A hand-worked latch on an underwater vehicle's rear frame holds the hood that keeps the battery in; a warm hull pushes the battery aft, and 95 N of that reaches the latch. Taking the hinge axis as datum, the frame offers two ribs 3.8 mm thick at 19.5 mm to each side, bored for 3 mm pins, and the hood's arms, 4 mm thick and centred 30.6 mm to each side, have notches for 3 mm catch pins 16 mm forward. The ribs rise to 3.9 mm above the axis under the latch and run forward to the frame's rail tab, whose face is 35 mm forward. A 3 mm sprung bolt, 2.35 mm above the axis, snaps under a ledge that begins 23.6 mm forward; its thumb button is 8.8 × 6 mm and moves 3 mm, its spring is 4.2 mm across and 8 mm long when fitted, and the latch must swing up 95°. It works in sea water, and 1,500 are made a year.

The load should keep the latch shut, not lean on the bolt. So the catch pins sit 1 mm below the hinge axis, and the hood's aft pull turns the cover downward.

I mould it in PC-ABS as a crowned cover 4 mm thick in the middle, with cheeks below. Each frame rib runs between a 6 mm outer and a 4.4 mm inner cheek, so the hinge pin is held on both sides. The catch pins press into the outer cheeks. Each takes 48 N, 5.4 mm outside the middle of its 6 mm seat: 48 / (3 × 6) × (1 + 6 × 5.4 / 6) = 17 MPa at the seat's edge, which the plastic bears.

Windows over the ribs let the cover swing up past them. A walled well in the middle guides the button and stops it at both ends of its 3 mm. Behind it a narrower slot houses the spring.

The tool parts under the cover, and the cheeks taper by 0.7° to draw. The cross holes and the bolt's hole are drilled in a jig afterwards, which saves slides.

CAD program (build123d, mm):

```python
"""Battery latch. Hinges on the rear frame's upper ribs; its catch pins drop into the notches of the hood's arms.

Sizes count from the rear frame's origin: x across, y forward, z up. The hinge axis lies at y = 8, z = 64.
"""

from collections import namedtuple
from build123d import *

SIDES = (1, -1)
Drilled = namedtuple("Drilled", "at along d depth tap tap_depth countersink ream pitch", defaults=(0, 0, 0, 0, 0))
TAB_FACE = 43
HINGE_RIB_X = 19.5
HINGE = (8, 64)
CATCH = (24, 63)
LATCH_WIDTH = 56.4
LATCH_ENDS = (3.5, 31)
LATCH_UNDER = 68
LATCH_TOP = 72
LATCH_WELL = (14.5, 28.5)
BOLT_Z = 66.35
BOLT_TRAVEL = 3
BUTTON_LENGTH = 6
PIN_FIT = 2.98


def pin(at, along, d, length, end_d=None):
    plane = Plane(origin=at, z_dir=along)
    return Solid.make_cylinder(d / 2, length, plane) if end_d is None else Solid.make_cone(d / 2, end_d / 2, length, plane)


def drill(holes):
    """Cuts drilled, tapped, reamed and countersunk holes into the piece that is being built."""
    for h in holes:
        point, start = 0.3 * h.d, h.at - h.along * 0.5
        add([pin(start, h.along, h.ream or h.d, h.depth - point + 0.5), pin(h.at + h.along * (h.depth - point), h.along, h.d, point, 0)], mode=Mode.SUBTRACT)
        if h.tap:
            add(pin(start, h.along, h.tap, h.tap_depth + 0.5), mode=Mode.SUBTRACT)
        if h.countersink:
            add(pin(start, h.along, h.countersink + 1, h.countersink / 2, 1), mode=Mode.SUBTRACT)


def pin_holes(face, pins, d, depth, ream=0):
    """Holes across, from both sides, for pins at (y, z)."""
    return [Drilled(Vector(x * face, *p), Vector(-x, 0, 0), d, depth, ream=ream) for p in pins for x in SIDES]


def latch_holes():
    return [*pin_holes(LATCH_WIDTH / 2, [HINGE], 2.8, 18, PIN_FIT), *pin_holes(LATCH_WIDTH / 2, [CATCH], 2.8, 8, PIN_FIT), Drilled(Vector(0, LATCH_ENDS[1], BOLT_Z), Vector(0, -1, 0), 3.2, 21)]


def latch_windows():
    """The button's well, and the notches over the frame's ribs."""
    with BuildPart() as windows:
        with BuildSketch(Plane.XY.offset(LATCH_TOP + 1)):
            with Locations((0, LATCH_WELL[1] + 0.08)):
                for width, length in ((9.5, BUTTON_LENGTH + BOLT_TRAVEL), (5.2, LATCH_WELL[1] - LATCH_WELL[0])):
                    RectangleRounded(width, length + 0.16, 0.4, align=(Align.CENTER, Align.MAX))
            with Locations(*[(x * HINGE_RIB_X, HINGE[0] - 1) for x in SIDES]):
                RectangleRounded(5.4, 14, 1)
        extrude(amount=-11, taper=0.7)
    return windows.part


drilled = True

aft, front = LATCH_ENDS
with BuildPart() as latch:
    with BuildSketch(Plane.XY.offset(LATCH_UNDER)) as cover:
        half = [(LATCH_WIDTH / 2, aft), (LATCH_WIDTH / 2, TAB_FACE - 2), (HINGE_RIB_X - 1, TAB_FACE - 2), (HINGE_RIB_X - 4, front)]
        Polygon(*half, *[(-x, y) for x, y in half[::-1]], align=None)
        fillet(cover.vertices(), 1.5)
    extrude(amount=LATCH_TOP - LATCH_UNDER + 1, taper=8)
    add(pin((0, 0, LATCH_TOP - 240), (0, 1, 0), 480, 40).rotate(Axis((0, 0, LATCH_TOP - 240), (0, 1, 0)), 120), mode=Mode.INTERSECT)  # crown
    with BuildSketch(Plane.XY.offset(LATCH_UNDER)):  # cheeks on both sides of each rib
        with Locations(*[(x * (LATCH_WIDTH / 2 - 3), (aft + front) / 2) for x in SIDES]):
            RectangleRounded(6, front - aft, 1.5)
        with Locations(*[(x * (HINGE_RIB_X - 4.9), HINGE[0]) for x in SIDES]):
            RectangleRounded(4.4, 2 * (HINGE[0] - aft), 1.5)
    extrude(amount=-8.5, taper=0.7)
    with BuildSketch(Plane.XY.offset(LATCH_UNDER)):  # walls of the well
        with Locations((0, sum(LATCH_WELL) / 2)):
            RectangleRounded(14, 2 * front - sum(LATCH_WELL), 2)
    extrude(amount=-5, taper=0.7)
    add(latch_windows(), mode=Mode.SUBTRACT)
    drill(latch_holes() * drilled)

result = latch.part
```
